Each finger of a robot gripper is moved by a lever of this kind. Datum: its fixed pivot, in side view.

- Pivot: a 5 mm pin across a frame slot 10.4 mm wide. A plain bush, 7 mm outside and 6 mm long, turns on it.
- Input: 15.5 mm inward, level with the pivot. A bronze slot, 6.03 mm high and 14 mm wide, moves up and down and must drive the lever with hardly any play. It swings 17° one way and 21° the other.
- Output: a 5 mm pin, 30 mm outward and 32 mm up, held in a fork with an 18.2 mm opening. Two flanged bushes, 7 mm outside, stand 0.5 mm proud on each side and need 0.1 mm of play beside them.

The slot pushes with 400 N in normal gripping and 1000 N at most. There is no lubrication, and syrup may splash in. Two go into each gripper, 8,000 a year.

The input is a round knob, 6 mm in diameter, so it keeps its fit in the slot at every angle. It also settles the material. On a 10 mm wide line, 1000 N makes a contact pressure of √(100 × 48,000 / (3π)) = 710 MPa. Aluminium 6061-T6 begins to yield under such a contact at about 460 MPa, 7075-T6 at about 840.

The lever is milled from both sides of a block. Hub, knob and arm are 10 mm thick, which leaves 0.2 mm a side in the frame's slot. The output eye is 17 mm wide: with two 0.5 mm flanges it fills the fork but for 0.1 mm a side. A 3 mm radius blends it into the thinner arm.

From the knob the neck widens toward the hub. At the hub's edge it is 6 mm high, and 1000 N × 9 mm gives about 146 MPa.

The arm is bent outward between hub and eye. Both 7 mm bores are reamed, with chamfers that lead the bushes in.

CAD program (CadQuery, mm):

```python
"""Crank: the lever, with its fixed pivot at y = 22, z = 64. y points outward, z up, and x along the pins."""

import cadquery as cq

BUSH = 7
EYE = 5
BUSH_MOUTH = BUSH + 0.6
CRANK_PIVOT = (22, 64)
CRANK_EYE = (52, 96)
LINK = 58
CRANK_HEAD = 17
CRANK = 10
CRANK_BOSS = 10.5
CRANK_BLEND = 3
KNOB = 6
KNOB_ARM = 15.5

KNOB_AT = (CRANK_PIVOT[0] - KNOB_ARM, CRANK_PIVOT[1])


def crank_side():
    """The bent arm from the hub to the eye, and the knob that the bronze slot moves."""
    (y0, z0), (y1, z1) = CRANK_PIVOT, CRANK_EYE
    side = (
        cq.Workplane("YZ")
        .polyline([(y0 + 2, z0 - 5), (49, 72), (y1 + 3.5, z1), (y1 - 4, z1), (41, 80), (y0 - 2, z0 + 4)])
        .close()
        .extrude(-1)
    )
    for (y, z), corner in (((49, 72), 4), ((41, 80), 6)):
        side = side.edges("|X").edges(cq.selectors.NearestToPointSelector((-0.5, y, z))).fillet(corner)
    for centre, r in ((CRANK_PIVOT, 6.5), (CRANK_EYE, EYE + 0.5), (KNOB_AT, KNOB / 2)):
        side = side.union(cq.Workplane("YZ").moveTo(*centre).circle(r).extrude(-1))
    neck = (
        cq.Workplane("YZ")
        .polyline([(KNOB_AT[0], z0 - 1.7), (y0, z0 - 4), (y0, z0 + 4), (KNOB_AT[0], z0 + 1.7)])
        .close()
        .extrude(-1)
    )
    return side.union(neck).faces(">X").wires().val()


relief = (
    cq.Workplane("XZ", origin=(0, *CRANK_EYE))
    .moveTo(CRANK_HEAD, CRANK_BOSS / 2)
    .lineTo(CRANK / 2 + CRANK_BLEND, CRANK_BOSS / 2)
    .tangentArcPoint((CRANK / 2, CRANK_BOSS / 2 + CRANK_BLEND), relative=False)
    .lineTo(CRANK / 2, 2 * LINK)
    .lineTo(CRANK_HEAD, 2 * LINK)
    .close()
    .revolve(360, (0, 0), (1, 0))
)

crank = (
    cq.Workplane("YZ")
    .add(crank_side())
    .toPending()
    .offset2D(2.2)
    .offset2D(-2.2)
    .extrude(CRANK_HEAD / 2, both=True)
)

# the arm is thinner than the eye, and blends into it
crank = crank.cut(relief).cut(relief.mirror("YZ"))

bores = cq.Workplane("YZ").pushPoints([CRANK_PIVOT, CRANK_EYE]).circle(BUSH / 2).extrude(CRANK_HEAD, both=True)
crank = (
    crank.cut(bores)
    .edges("%CIRCLE")
    .filter(lambda e: abs(e.radius() - BUSH / 2) < 1e-4)
    .chamfer((BUSH_MOUTH - BUSH) / 2)
)

result = crank
```
